Please close the tail of a tracked loader's hull. Datum: the side walls' rear lower corner, x back, z up, y from the middle, in mm. The side walls stand 870 apart; their rear edges run through (390, 290) and (580, 290) to (580, 680). The battery inside keeps to (−12, 28), (378, 318), (548, 318) and (548, 646).

Outside hang 170 kg on four M20 at z 365, y ±110 and ±330, and 224 kg under the slope on M20 at 185 and 405 up it, y ±300.

Tail cheeks stand at y ±394 to ±400, from z 630 to 925. Between them sit:
- a 440 × 170 radiator at z 815, needing air (M6 at y ±232, 60 above and below)
- pump at y −320, z 800, and tank at y 320, z 815 (M6, 62 above and below)
- antenna studs M12 at y ±270, z 875
- cable bundles 100 × 15 at y ±320, z 658.

Rain and mud. One a year.

The side walls' edges turn twice, so one plate bent twice closes the whole tail, with no weld across the slope that carries the heavier weight. I use S355, 10 mm thick, laser cut and bent to a 24 mm inside radius. The battery keeps roughly 18 to 22 mm of air to the plate, less 12.5 mm at the bolt heads.

Both weights hang on plain 22 mm holes, so their threads lie in the thick weights and not in this plate. The M6 holes for radiator, pump and tank are tapped here, because 10 mm is ample for them.

Behind the radiator I cut 17 upright slots, 11 mm wide and 131 long. They open about 24,000 mm², a third of the core, and leave 11 mm bars between them. The cable bundles get slots of 120 × 30 mm, with room for an edge strip.

Above the side walls the plate narrows to 820 mm. That leaves a 10 mm ledge outside each tail cheek for its weld.

The model, in build123d:

```python
"""Rear plate. The brief's datum, the side walls' rear lower corner, lies here at x 900, z 200."""

import math
from collections import namedtuple
from build123d import *

Round = namedtuple("Round", "x y r")


def polar(radius, angle, centre=(0, 0)):
    return (centre[0] + radius * math.cos(math.radians(angle)), centre[1] + radius * math.sin(math.radians(angle)))


def heading(a, b):
    return math.degrees(math.atan2(b[1] - a[1], b[0] - a[0]))


def carried(point, origin, angle=0):
    """A point of a fitted unit, whose own axes stand at origin and are turned by angle, in the axes of the plate."""
    return polar(math.hypot(*point), heading((0, 0), point) + angle, origin)


def corners(x, y, centre=(0, 0)):
    return [(centre[0] + a * x, centre[1] + b * y) for a in (-1, 1) for b in (-1, 1)]


LUG_T = 12
CLEAR = {3: 3.4, 4: 4.5, 5: 5.5, 6: 6.6, 8: 9, 10: 11, 12: 13.5, 16: 17.5, 20: 22}
FRAME_Y = 450
SIDE_T = 15
INSIDE_Y = FRAME_Y - SIDE_T
BELLY = 200
WALL_T = 10
WALL_BEND = 24
REAR = [(900, BELLY), (1290, 490), (1480, 490), (1480, 1125)]
REAR_X, DECK_Z = REAR[-1][0], 880
COVER_T = 3
TAIL_Y = 400
WEIGHT_BOLT_Z = 565
WEIGHT_BOLT_Y = (-330, -110, 110, 330)
BELLY_WEIGHT_AT = 295
BELLY_WEIGHT_BOLTS = corners(110, 300)
STRIP_T = 8
HEEL_SLOT = (-370, -220)
PLATFORM_T = 8
RADIATOR_Z = 1015
RADIATOR_SCREWS = corners(232, 60)
PUMP_AT, TANK_AT, WALL_UNIT_SCREWS = (-320, 1000), (320, 1015), [(0, -62), (0, 62)]  # (y, z) on the rear wall
Duct = namedtuple("Duct", "length width plate")  # a cable way, with a grommet round its edge
DUCTS = {"Deck": Duct(64, 34, COVER_T), "Wall": Duct(90, 30, WALL_T), "Bulkhead": Duct(80, 44, LUG_T), "Slot": Duct(HEEL_SLOT[1] - HEEL_SLOT[0], 42, STRIP_T),
         "Heel": Duct(0, 36, LUG_T), "Knee": Duct(34, 34, LUG_T), "Platform": Duct(0, 20, PLATFORM_T)}
RADIO_AT = (270, 1075)


def contour(*nodes):
    """A face through corners (x, y), rounded corners (x, y, radius) and circles, Round(x, y, r), that its sides touch."""
    if sum(a[0] * b[1] - b[0] * a[1] for a, b in zip(nodes, nodes[1:] + nodes[:1])) < -1e-6:
        nodes = nodes[::-1]
    sides = []
    for a, b in zip(nodes, nodes[1:] + nodes[:1]):
        ra, rb = (n.r if isinstance(n, Round) else 0 for n in (a, b))
        out = heading(a, b) - math.degrees(math.acos((ra - rb) / math.dist(a[:2], b[:2])))
        sides.append([Vector(polar(ra, out, a)), Vector(polar(rb, out, b))])
    ways = [(b - a).normalized() for a, b in sides]
    for k, node in enumerate(nodes):
        if len(node) == 3 and not isinstance(node, Round):
            back = node[2] * math.tan(math.radians(ways[k - 1].get_angle(ways[k]) / 2))
            sides[k - 1][1] -= ways[k - 1] * back
            sides[k][0] += ways[k] * back
    edges = []
    for k, (a, b) in enumerate(sides):
        if (a - sides[k - 1][1]).length > 1e-6:
            edges.append(Edge.make_tangent_arc(sides[k - 1][1], ways[k - 1], a))
        if (b - a).length > 1e-6:
            edges.append(Edge.make_line(a, b))
    return Face(Wire(edges))


def disc(diameter, centre=(0, 0)):
    return Face(Wire.make_circle(diameter / 2, Plane((*centre, 0))))


def discs(diameter, centres):
    return [disc(diameter, centre) for centre in centres]


def slot(a, b, width):
    return contour(Round(*a, width / 2), Round(*b, width / 2))


def duct(name, centre=(0, 0), angle=0, more=0):
    length, width, _ = DUCTS[name]
    return slot(*[polar(hand * length / 2, angle, centre) for hand in (-1, 1)], width + more) if length else disc(width + more, centre)


def rod(diameter, low, high, centre=(0, 0)):
    return Solid.make_cylinder(diameter / 2, high - low, Plane((*centre, low)))


def prism(face, low, high):
    return Solid.extrude(Pos(0, 0, low) * face, (0, 0, high - low))


def cut(tool, places=(Location(),)):
    add([place * one for place in places for one in (tool if isinstance(tool, list) else [tool])], mode=Mode.SUBTRACT)


def on(points, z=0, flip=False):
    return [Pos(x, y, z) * Rot(180 * flip, 0, 0) for x, y in points]


def facing(origin, way, x_dir=None):
    return Location(Plane(origin=origin, x_dir=x_dir, z_dir=way))


def folded(panels, thickness, radius):
    """Sheet metal through flat panels, each a loop of corners on the outer face, anticlockwise seen from outside. Panels that share a side are joined by a bend."""
    loops = [[Vector(p) for p in loop] for loop in panels]
    normals = [sum((a.cross(b) for a, b in zip(loop, loop[1:] + loop[:1])), Vector()).normalized() for loop in loops]
    faces, bends, solids = [Face(Wire.make_polygon(loop)) for loop in loops], [], []
    for i, loop in enumerate(loops):
        for a, b in zip(loop, loop[1:] + loop[:1]):
            for j in range(i + 1, len(loops)):
                if a in loops[j] and b in loops[j]:
                    way, angle = (b - a).normalized(), normals[i].get_angle(normals[j])
                    convex = normals[i].cross(normals[j]).dot(way) > 0
                    back = (radius + thickness * convex) * math.tan(math.radians(angle / 2))
                    starts = [a + normals[i].cross(way) * back, a - normals[j].cross(way) * back]
                    for k, start in zip((i, j), starts):
                        end, wide = way * 4 * back, start - a
                        faces[k] = faces[k].cut(Face(Wire.make_polygon([a - end - wide, b + end - wide, b + end + wide, a - end + wide]))).faces()[0]
                    bends.append((i, j, way, angle, convex, starts))
    for i, j, way, angle, convex, starts in bends:
        spans = [sorted((Vector(v) - start).dot(way) for v in faces[k].vertices() if (Vector(v) - start).cross(way).length < 1e-4) for k, start in zip((i, j), starts)]
        a, b = starts[0] + way * max(s[0] for s in spans), starts[0] + way * min(s[-1] for s in spans)
        inward = normals[i] * -thickness
        axis = Axis(a - normals[i] * (radius + thickness), way) if convex else Axis(a + normals[i] * radius, -way)
        solids.append(Solid.revolve(Face(Wire.make_polygon([a, b, b + inward, a + inward])), angle, axis))
    solids += [Solid.extrude(face, normal * -thickness) for face, normal in zip(faces, normals)]
    return solids[0].fuse(*solids[1:], tol=1e-4).solid()


def strip_panels(path, half_width):
    """Panels for a sheet of one width along a side-view path, with the metal to the path's left."""
    return [[(a[0], -half_width, a[1]), (a[0], half_width, a[1]), (b[0], half_width, b[1]), (b[0], -half_width, b[1])] for a, b in zip(path, path[1:])]


def on_panel(a, b, along, y=0, lift=0):
    """A place on the side-view line from a to b, whose z points to the line's left."""
    angle = heading(a, b)
    x, z = polar(lift, angle + 90, polar(along, angle, a))
    return Pos(x, y, z) * Rot(0, -angle, 0)


def on_rear_wall(y, z, inside=False):
    return facing((REAR_X - WALL_T * inside, y, z), (-1 if inside else 1, 0, 0), (0, 1, 0))


WALL_DUCT = (320, 858)
UNDER_SLOPE = on_panel(*REAR[:2], BELLY_WEIGHT_AT)

panels = strip_panels(REAR, INSIDE_Y)
tower = [(INSIDE_Y, DECK_Z), (TAIL_Y + 10, DECK_Z + 25), (TAIL_Y + 10, REAR[-1][1])]
panels[-1][2:] = [(REAR_X, y, z) for y, z in tower] + [(REAR_X, -y, z) for y, z in tower[::-1]]
vents = [slot((y, RADIATOR_Z - 60), (y, RADIATOR_Z + 60), 11) for y in range(-176, 177, 22)]
threads = [(y, z + RADIATOR_Z) for y, z in RADIATOR_SCREWS] + [carried(s, at) for at in (PUMP_AT, TANK_AT) for s in WALL_UNIT_SCREWS]
holes = discs(CLEAR[20], [(y, WEIGHT_BOLT_Z) for y in WEIGHT_BOLT_Y]) + discs(6, threads) + discs(CLEAR[12], [(hand * RADIO_AT[0], RADIO_AT[1]) for hand in (-1, 1)])
with BuildPart() as p:
    add(folded(panels, WALL_T, WALL_BEND))
    cut([prism(hole, -WALL_T - 1, 1) for hole in vents + holes + [duct("Wall", (hand * WALL_DUCT[0], WALL_DUCT[1])) for hand in (-1, 1)]], [on_rear_wall(0, 0)])
    cut(rod(CLEAR[20], -1, WALL_T + 1), [UNDER_SLOPE * spot for spot in on(BELLY_WEIGHT_BOLTS)])

result = p.part
```
